When a small underwater thruster runs astern, its shaft is pulled backward through its bearings. This part, at the shaft's front end, stops it. Datum: the outer face of the front bush's flange, forward positive, in mm.
- Shaft: 4.96 across, ending at 6.0, with a neck of 4.4 from 1.1 to 4.6.
- Bush flange: plastic, 11 across, 5.02 bore. It is the running face, lubricated by water.
- Load: 40 N against the flange, turning at up to 3,500 rpm.
- Leave about 0.1 of play at the flange.
- It must come off with a hand tool, for new bushes.
- Room: 16 across and 8 long, inside a nose cone.
- Fresh and salt water.
- Quantity: 160 a year.

The running face sets the diameter. At 13 mm the collar covers the whole 11 mm flange, and 40 N spreads over about 75 mm²: 0.53 MPa. A 0.3 chamfer takes the sharp edge off the rim. It is turned from 316, which stays smooth in salt water.

One M3 set screw enters the shaft's neck. The wall is 4 mm thick, so a 4 mm screw has thread over nearly its whole length and ends 0.3 below the surface, with nothing proud to catch. If it slips, it moves only about 0.3 before it meets the neck's wall. But the neck is only 0.28 deep, and at 0.5 pitch little more than half a turn backs the screw out of it; then the collar can come off. So the screw goes in with threadlocker, of a grade that a hand key still frees.

The length of 5.5 leaves 1.25 of metal to either side of the thread, and puts the screw in the middle of the neck with the collar 0.1 off the flange. The bore is 5.00, a sliding fit.

The part in build123d (millimetres):

```python
"""Collar. z = 0 is its running face, 0.1 ahead of the bush flange's outer face; z runs forward."""

from functools import cache
from build123d import *

SHAFT_D = 5
COLLAR_D, COLLAR_L, COLLAR_EDGE = 13, 5.5, 0.3
UP = (Align.CENTER, Align.CENTER, Align.MIN)
CUT = Mode.SUBTRACT


@cache
def make_collar():
    with BuildPart() as collar:
        Cylinder(COLLAR_D / 2, COLLAR_L, align=UP)
        chamfer(collar.edges().filter_by(GeomType.CIRCLE), COLLAR_EDGE)
        Cylinder(SHAFT_D / 2, COLLAR_L, align=UP, mode=CUT)
        with Locations((0, 0, COLLAR_L / 2)):
            Cylinder(3 / 2, COLLAR_D, rotation=(0, 90, 0), align=UP, mode=CUT)
    return collar.part


result = make_collar()
```
